One member ties together the two track frames of a stair-climbing truck, and takes the thrust of both its actuators.

Datum: machine centreline, and the midpoint between the screws below.
- It is welded between two stainless 304 side beams, 40 mm high, inner faces 440 mm apart.
- Tilt actuator: 18 kN rearward at the centreline, 12 mm below mid-height, through a welded lug.
- Support actuator: 12 kN forward, 110 mm to the right, 54 mm above mid-height, through a welded foot.
- Two bearing blocks stand on top, 179.5 mm either side. Each is held from below by two M8 screws, 23 mm ahead and behind, and hooks over the front top edge, 40 mm ahead.
- Four cable clips with M4 screws on top, 10 mm ahead of the datum, at -158, -110, +36 and +82 mm.

Wet and gritty underneath. 300 a year.

The thrusts bend this member horizontally, and the raised foot also twists it. A closed tube laid flat answers both: 80 mm fore and aft, 40 mm high like the beams, 5 mm wall, in stainless 304 that welds to them and needs no paint.

Taken as simply supported, 18 kN in mid-span give 18 x 440 / 4 = 1980 Nm. With a section modulus of about 19.5 cm3 that is 102 MPa, about half the yield. The welded ends lower it further.

It is sawn to 440 mm and drilled in a jig. At each bearing block the top wall has two 9 mm holes, and the bottom wall 15.3 mm holes in line. Spacer tubes are welded in there, so the M8 screws clamp on the top wall and don't crush the tube. These holes lie 40 mm from the ends, where bending is a third of that at most.

The clips' M4 threads are cut straight into the 5 mm wall.

The model, in build123d:

```python
"""Cross member. The origin is at the datum, at mid-height: x to the rear, y to the left, z up.

CROSS_Y, CLIP_Y and BLOCK_BOLTS are places along the machine, where the datum lies at -160; the x in CLIPS counts to the right.
"""

from collections import defaultdict, namedtuple
from build123d import *

TRACK_X = 255
BEAM_W = 70
BEAM_H = 40
BEAM_IN = TRACK_X - BEAM_W / 2
CROSS_W, CROSS_WALL, CROSS_R, CROSS_Y, SPACER_D = 80, 5, 8, -160, 15
CLIP_Y, CLIP_TAB = -170, 14  # cable clips
CLIPS = {"left track": ("Track", -144, -1), "tilt": ("Cable", -124, 1), "right track": ("Track", 50, -1), "support": ("Cable", 68, 1)}  # kind, x, and the side of its tab
ARM_SHAFT_HALF = 170
BUSH_COLLAR = 2
BLOCK_T = 15
BLOCK_BOLTS = (-183, -137)
PITCH = {3: 0.5, 4: 0.7, 5: 0.8, 6: 1, 8: 1.25, 10: 1.5, 12: 1.5, 16: 1.5, 20: 1.5, 25: 1.5}  # from M12 on they are gland threads
CLEARANCE = {3: 3.4, 4: 4.5, 5: 5.5, 6: 6.6, 8: 9, 10: 11}
RIVET_NUT = {4: (6, 9.5), 5: (7, 10.5)}  # hole, and length as set
X, Y, Z = Vector(1, 0, 0), Vector(0, 1, 0), Vector(0, 0, 1)
SIDES = (-1, 1)
HANGING = (Align.CENTER, Align.CENTER, Align.MAX)
Bore = namedtuple("Bore", "kind at along d depth")


def axis(at, way):
    """A place whose z points along way."""
    way = Vector(way).normalized()
    return Plane(at, x_dir=Y if abs(way.X) > 0.9 else X, z_dir=way).location


def hole_sizes(kind, d):
    """The diameters of a Bore's hole and of its countersink."""
    if kind == "nut":
        return RIVET_NUT[d][0], RIVET_NUT[d][0] + 1
    return (CLEARANCE[d], 2.24 * d) if kind == "sunk" else (d, 0)


def drill(holes):
    """Cuts a list of Bores: plain, reamed, tapped (through), blind (tapped), sunk for an ISO 10642 head, or for a rivet nut."""
    alike = defaultdict(list)
    for h in holes:
        alike[h.kind, h.d, h.depth].append(axis(h.at, -Vector(h.along)))
    for (kind, d, depth), places in alike.items():
        with Locations(places):
            hole, sink = hole_sizes(kind, d)
            Cylinder(hole / 2, depth, align=HANGING, mode=Mode.SUBTRACT)
            if sink:
                with Locations((0, 0, 0.5)):
                    Cone(0, sink / 2 + 0.5, sink / 2 + 0.5, align=HANGING, mode=Mode.SUBTRACT)
            if kind == "blind":
                core, deep = d - PITCH[d], depth + 3 * PITCH[d]
                Cylinder(core / 2, deep, align=HANGING, mode=Mode.SUBTRACT)
                with Locations((0, 0, -deep)):
                    Cone(0, core / 2, 0.3 * core, align=HANGING, mode=Mode.SUBTRACT)


BLOCK_X = ARM_SHAFT_HALF + BUSH_COLLAR + BLOCK_T / 2
CROSS_HOLES = ([Bore("plain", (y - CROSS_Y, s * BLOCK_X, k * BEAM_H / 2), -k * Z, d, CROSS_WALL) for k, d in ((1, CLEARANCE[8]), (-1, SPACER_D + 0.3)) for s in SIDES for y in BLOCK_BOLTS]
               + [Bore("tapped", (CLIP_Y - CROSS_Y, -x - way * CLIP_TAB, BEAM_H / 2), -Z, 4, CROSS_WALL) for _, x, way in CLIPS.values()])
w = CROSS_W
h = BEAM_H
wall = CROSS_WALL
r = CROSS_R
span = (-BEAM_IN, BEAM_IN)
holes = CROSS_HOLES

with BuildPart() as p:
    with BuildSketch(Plane.XZ.offset(-span[1])):
        RectangleRounded(w, h, r)
        RectangleRounded(w - 2 * wall, h - 2 * wall, r - wall, mode=Mode.SUBTRACT)
    extrude(amount=span[1] - span[0])
    drill(holes)

result = p.part
```
